Each of a display spider's two feelers must be fixed to the end of a rocking cross shaft, and come off again for repair.

- The shaft is 8 mm in diameter, with a flat 10 mm long and 1 mm deep where the part sits.
- A 6 mm steel rod, the feeler's core, is fixed for good to the part's outside, square to the shaft and at mid-length.
- The feeler's soft covering ends here in a ball 40 mm across, centred on the part and hollowed out 0.5 mm clear of it. It should keep at least 8 mm of thickness round the part.
- In normal running the shaft passes on less than 1 N m. If a feeler is held in mid-travel, the drive reaches about 4.7 N m.
- The feeler must not turn on the shaft.
- 24 a year.

A plain ring with a set screw is enough: it slides on, locks against the shaft's flat and comes off with one key, once the covering is slit over the screw. The screw bears on the flat, so the feeler can't turn by friction slipping alone.

The ring is 20 mm across, 16 mm long and bored 8 mm. The 6 mm wall gives an M4 thread a good length of engagement and leaves 9.5 mm of covering outside at mid-length. At square rims, though, the ball would leave only 6.5 mm, 1.5 mm too little, so both outer rims have a 2.5 mm chamfer. The covering's designer is asked to shape the hollow to match, with 2.8 mm chamfers that keep it 0.5 mm clear, which brings the covering to 8 mm. The 16 mm length is twice the shaft's diameter, which keeps the feeler from rocking, and gives the 6 mm rod 5 mm of metal on either side for its weld, 2.5 mm of it at full diameter.

I use S355 bar because it welds well. The bore is reamed, with a 0.5 mm lead-in at both ends, and the M4 hole is tapped at mid-length through one wall. Whether one M4 screw holds the full 4.7 N m of a blocked drive is to be tested.

CAD program (build123d, mm):

```python
"""Palp collar."""

from collections import namedtuple
from build123d import *

PITCH = {3: 0.5, 4: 0.7, 5: 0.8, 6: 1, 8: 1.25, 10: 1.5}
LEAD_IN = 0.5
PALP_SHAFT = 8
COLLAR_D = 20
COLLAR_T = 16
COLLAR_RIM = 2.5  # chamfer on the outer rims, which leaves the covering 8 mm thick there
TOP = (Align.CENTER, Align.CENTER, Align.MAX)


def turned(outline):
    """A round piece about Z, from its half section (radius, z)."""
    with BuildPart() as piece:
        with BuildSketch(Plane.XZ):
            Polygon(*outline, align=None)
        revolve(axis=Axis.Z)
    return piece.part


def along_x(place, distance):
    """On a place's X axis, with Z pointing that way."""
    return place * Pos(distance, 0, 0) * Rot(0, 90, 0)


Bore = namedtuple("Bore", "at d depth kind sink", defaults=["clear", 0])


def drilled(bores):
    """Inside BuildPart: cuts a list of holes. Threads are plain, at their major diameter."""
    holes = [bore.at * Cylinder(bore.d / 2, bore.depth, align=TOP, mode=Mode.PRIVATE) for bore in bores]
    # In a blind hole the drill goes three pitches deeper than the tap.
    pilots = [bore.at * Cylinder((bore.d - PITCH[bore.d]) / 2, bore.depth + 3 * PITCH[bore.d], align=TOP, mode=Mode.PRIVATE) for bore in bores if bore.kind == "blind"]
    sinks = [bore.at * Cone(bore.d / 2, bore.sink / 2, (bore.sink - bore.d) / 2, align=TOP, mode=Mode.PRIVATE) for bore in bores if bore.sink]
    for tools in filter(None, (holes, pilots, sinks)):
        add(tools, mode=Mode.SUBTRACT)


def ring_outline(outside, bore, length, lead_in=0, rim=0):
    """Half section of a turned ring on z = 0, with a lead-in at both mouths of its bore and a chamfer on both outer rims."""
    r, edge = bore / 2, outside / 2
    rims = [(edge - rim, 0), (edge, rim), (edge, length - rim), (edge - rim, length)] if rim else [(edge, 0), (edge, length)]
    return [(r + lead_in, 0), *rims, (r + lead_in, length), *([(r, length - lead_in), (r, lead_in)] if lead_in else [])]


COLLAR = ring_outline(COLLAR_D, PALP_SHAFT, COLLAR_T, LEAD_IN, COLLAR_RIM)
COLLAR_BORES = [Bore(along_x(Pos(0, 0, COLLAR_T / 2), COLLAR_D / 2), 4, COLLAR_D / 2 - PALP_SHAFT / 4, "tap")]
outline = COLLAR
bores = COLLAR_BORES

with BuildPart() as piece:
    add(turned(outline))
    drilled(bores)

result = piece.part
```
